The upper body of a small serving vehicle stands clear of its base on four visible supports, one near each corner. Design that support.

- Gap between the sheets: 25 mm.
- Lower sheet 1.5 mm thick, with a tapped steel plate close beneath it; upper sheet 2 mm thick, with a tube rail close above it. Both have a 12.3 mm hole on the support's axis.
- One M6 × 40 screw, its head inside the rail on the 2 mm lower wall, runs down through that wall, sheets and support into the tapped plate, and clamps the stack.
- Load on each: 300 N down and 25 N sideways, from a full tray and a push at its rim.
- The edge of the lower sheet is 21 mm from the axis.
- It is seen from all sides and must match the painted base.
- 400 a year.

The support has to locate two sheets, take the screw's clamping force and look finished. A turned piece of 6061 does all three; it cuts quickly and takes the base's red powder coat.

It is 28 mm in diameter and 25 mm between its shoulders. Strength doesn't set the diameter: the screw, tightened to 6 N m, clamps with about 5 kN, and together with the 300 N that puts 12 MPa on the 460 mm² shoulder. 6061-T6 yields at about 240 MPa. The wide shoulders keep the body from rocking on the sheets, and 7 mm remain to the sheet's edge.

A 12 mm spigot at each end centres the support in the sheets' holes. The spigots are masked for coating: powder can be 0.08 mm thick, and on spigot and hole alike it would take 0.32 mm from a play of 0.3 mm. The spigots are 1.2 mm long, shorter than either sheet is thick. The clamping force therefore passes through the shoulders, and the spigots never touch plate or rail.

The bore is 6.6 mm for the M6 screw. The screw's 10 mm head is narrower than the hole in the upper sheet, so the rail's 2 mm wall carries the clamping force across the gap: 5 kN on 63 mm² is 80 MPa in shear. The usual 10 N m would make it 130 MPa, about where mild steel yields in shear, so the torque stays at 6 N m. The outer edges are chamfered by 0.5 mm.

CAD program (build123d, mm):

```python
"""Pillar."""

from build123d import *

RED_Z1 = 225
WHITE_Z0 = 250
CLEAR = {3: 3.4, 4: 4.5, 5: 5.5, 6: 6.6, 8: 9, 10: 11}  # clearance holes
PILLAR_D = 28
PILLAR_SPIGOT = 12
SPIGOT_L = 1.2


def turned(points):
    """Half section of a round piece, from its (diameter, z) corners."""
    with BuildSketch(Plane.XZ, mode=Mode.PRIVATE) as section:
        Polygon(*[(d / 2, z) for d, z in points], align=None)
    return section.sketch


PILLAR_L = WHITE_Z0 - RED_Z1


def pillar_section():
    spigot, top = PILLAR_SPIGOT, PILLAR_L + SPIGOT_L
    return [(CLEAR[6], -SPIGOT_L), (spigot - 0.8, -SPIGOT_L), (spigot, 0.4 - SPIGOT_L), (spigot, 0), (PILLAR_D - 1, 0), (PILLAR_D, 0.5),
            (PILLAR_D, PILLAR_L - 0.5), (PILLAR_D - 1, PILLAR_L), (spigot, PILLAR_L), (spigot, top - 0.4), (spigot - 0.8, top), (CLEAR[6], top)]


with BuildPart() as pillar:
    revolve(turned(pillar_section()), Axis.Z)

result = pillar.part
```
